A file drawer has two fixed steel rails for letter folders. For legal folders, a pair of loose bars spans those rails, and the folders hang on the bars instead. Design the bar.

- The rails are 5 mm thick and 20 mm high with round edges, parallel, 308 mm between centres, with level tops.
- There is 25 mm from the front rail's centre to the drawer front, and 54 mm from the rear one's to the drawer back.
- Headroom above the rails' tops is 36 mm when the drawer shuts.
- The lock's cam screw stands 16 mm out from the back of the drawer front, in the middle of the drawer's width and 10.5 mm below the rails' tops.
- The user sets the bars to 384 mm or any other spacing by hand, and lifts them off without tools.
- Each carries up to 220 N of files, spread along it, and must not jump off when the drawer stops.
- Four per cabinet, 6,000 a year.

The bar has to hook, slide and lift off, so it is one flat piece with two notches. It is laser-cut from 3 mm S355, the edges brushed smooth for folders and fingers, then powder coated.

At 20 mm high it sees 220 × 308 / 8 / (3 × 20² / 6) = 42 MPa in the middle.

The notches are 308 apart and 5.6 wide, which leaves room for the coating on both pieces so that the bar still slides. They are 15 deep, so a jolt doesn't lift the bar off. The 5 mm of steel above each notch rests on the rail and stands that much above it, well within the headroom.

The ends are round and run 13 mm past the rails' centres, clear of the drawer's front and back. They are not clear of the lock: 25 − 13 leaves 12 mm at the front, and the cam screw takes up 16. A bar can't stand within 8 mm of the drawer's middle and has to be lifted past it, but a pair can still be set to any spacing to one side or astride of the lock. To slide the whole way, the bar must end 7 mm past the rails' centres, cut square with 3 mm corners instead of the full round. That leaves 25 − 7 = 18 mm at the front, and 7 − 2.8 = 4.2 mm of steel outside each notch to keep the bar hooked.

The model, in CadQuery:

```python
"""Cross bar."""

import cadquery as cq

FILE_T = 5
FILE_H = 20
FILE_SEAT = FILE_T + 0.6  # room for both coats
LETTER = 308
CROSS_L, CROSS_T, CROSS_RISE = LETTER + 6, 3, 5


def both(size):
    return -size / 2, size / 2


seats = (
    cq.Workplane("XY")
    .pushPoints([(x, -CROSS_RISE) for x in both(LETTER)])
    .rect(FILE_SEAT, FILE_H)
    .extrude(CROSS_T)
)

bar = (
    cq.Workplane("XY")
    .slot2D(CROSS_L + FILE_H, FILE_H)
    .extrude(CROSS_T)
    .cut(seats)
)

result = bar
```
